- Keeps a pair of ball bearings from being pushed up out of their housing at the fixed end of a ball screw.
- Datum: the screw's axis; y toward the axis's back wall.
- Bearings: outer ring 24 mm across, inner ring 15.8 mm outside. The rings stand 0.3 mm proud of the housing.
- Housing: flat top with M3 threads at y ±17; at most 36 mm wide.
- Lock nut above: 17 mm across flats, turning with the screw. The hexagon starts 4 mm above the bearing.
- A carriage slides past with a notch 25 mm wide. Beyond y 19.5, everything must fit inside that notch.
- Upward force: 300 N.
- Greasy, enclosed; 120 a year.

This is a flat plate, laser-cut from 3 mm DC01 sheet and zinc-plated.

The 21 mm hole clears the turning inner ring and passes over the nut's 19.6 mm corners, so the plate can come off with the nut in place. It overlaps the outer ring by 1.5 mm all round. The plate stays 1 mm under the hexagon. The low M3 heads end 4.7 mm above the bearing, above the hexagon's underside but 4 mm outside the nut's corners.

The blank is 30 x 43 mm with 14 mm corner radii. At y 19.5 it is only about 16 mm wide and passes through the notch; a square-cornered plate would hit it.

Each screw takes half of the 300 N, 5 mm outside the ring. Beside the hole only 9 mm of width is left. In a 1.9 mm plate that gives 150 x 5 / (9 x 1.9² / 6) = 139 MPa if the ring bears only next to the screws. If it bears all round, its force acts on average 2 x 12 / π = 7.6 mm from the axis; the lever is then 9.4 mm and the stress 260 MPa. DC01 may yield from 140 MPa, so a 1.9 mm plate is too weak and may bend. This one is therefore 3 mm thick: 150 x 9.4 / (9 x 3² / 6) = 104 MPa. It is still to be tested. Because the rings stand proud, the plate bears on them and not on the housing. The screws are therefore tightened lightly, or they would bend it.

The model, in build123d:

```python
"""Bearing retainer."""

import math
from build123d import *

X, Y, Z = Vector(1, 0, 0), Vector(0, 1, 0), Vector(0, 0, 1)
RETAINER_T = 3  # 1.9 may bend under the screw's 300 N
THREAD_PITCH = {2: 0.4, 3: 0.5, 4: 0.7, 5: 0.8, 6: 1.0, 8: 1.25}
TAP_DRILL = {2: 1.6, 3: 2.5, 4: 3.3, 5: 4.2, 6: 5.0, 8: 6.8}
CLEARANCE = {2: 2.4, 3: 3.4, 4: 4.5, 5: 5.5, 6: 6.6, 8: 9.0}
COUNTERBORE = {3: 6.5, 4: 8.2, 5: 10, 6: 11, 8: 14}
LEAD_IN = 0.4
RETAINER_SCREWS = 34
CUT = Mode.SUBTRACT
STANDING = (Align.CENTER, Align.CENTER, Align.MIN)


def span(size, middle=0):
    return middle - size / 2, middle + size / 2


def rectangle(u, v, radius=0):
    return [(u[0], v[0], radius), (u[1], v[0], radius), (u[1], v[1], radius), (u[0], v[1], radius)]


def outline(corners, *voids):
    """A sketch through corners (u, v) or (u, v, radius), less its voids."""
    with BuildSketch(mode=Mode.PRIVATE) as sketch:
        with BuildLine():
            Polyline(*[p[:2] for p in corners], close=True)
        make_face()
        for radius in sorted({p[2] for p in corners if len(p) > 2 and p[2]}):
            rounded = [p[:2] for p in corners if p[2:] == (radius,)]
            fillet([v for v in sketch.vertices() if any(math.dist((v.X, v.Y), p) < 1e-4 for p in rounded)], radius)
        for void in voids:
            add(outline(void), mode=CUT)
    return sketch.sketch


def prism(section, axis, limits, mode=Mode.ADD):
    """Extrudes a sketch or a list of corners along "x" (drawn in y, z), "y" (in x, z) or "z" (in x, y)."""
    plane, way = {"x": (Plane.YZ, X), "y": (Plane.XZ, Y), "z": (Plane.XY, Z)}[axis]
    sketch = outline(section) if isinstance(section, list) else section
    extrude(Pos(way * limits[0]) * (plane * sketch), amount=limits[1] - limits[0], dir=way, mode=mode)


def facing(spot, way, x=None):
    """The place at spot whose z points along way."""
    return Plane(origin=spot, x_dir=x, z_dir=way).location


def rod(d, spots, way, length, mode=Mode.ADD):
    with Locations(*[facing(p, way) for p in spots]):
        Cylinder(d / 2, length, align=STANDING, mode=mode)


def hole(kind, d, spots, way, depth):
    """Holes of one kind: drill, counterbore, thread, blind thread (its tap drill goes three pitches further) or seat."""
    rod(d, spots, way, depth, CUT)
    if kind == "blind thread":
        rod(TAP_DRILL[d], spots, way, depth + 3 * THREAD_PITCH[d], CUT)
    if kind == "seat":
        with Locations(*[facing(p, way) for p in spots]):
            Cone(d / 2 + LEAD_IN, d / 2, LEAD_IN, align=STANDING, mode=CUT)


def drilled(d, spots, way, depth):
    hole("drill", d, spots, way, depth)


def counterbored(d, spots, way, depth):
    hole("counterbore", d, spots, way, depth)


def cleared(m, spots, way, depth, sink=0):
    """Clearance holes for M screws, counterbored by sink."""
    drilled(CLEARANCE[m], spots, way, depth)
    if sink:
        counterbored(COUNTERBORE[m], spots, way, sink)


with BuildPart() as retainer:
    prism(rectangle(span(30), span(RETAINER_SCREWS + 9), 14), "z", (0, RETAINER_T))
    drilled(21, [(0, 0, 0)], Z, RETAINER_T)
    cleared(3, [(0, y, 0) for y in span(RETAINER_SCREWS)], Z, RETAINER_T)

result = retainer.part
```
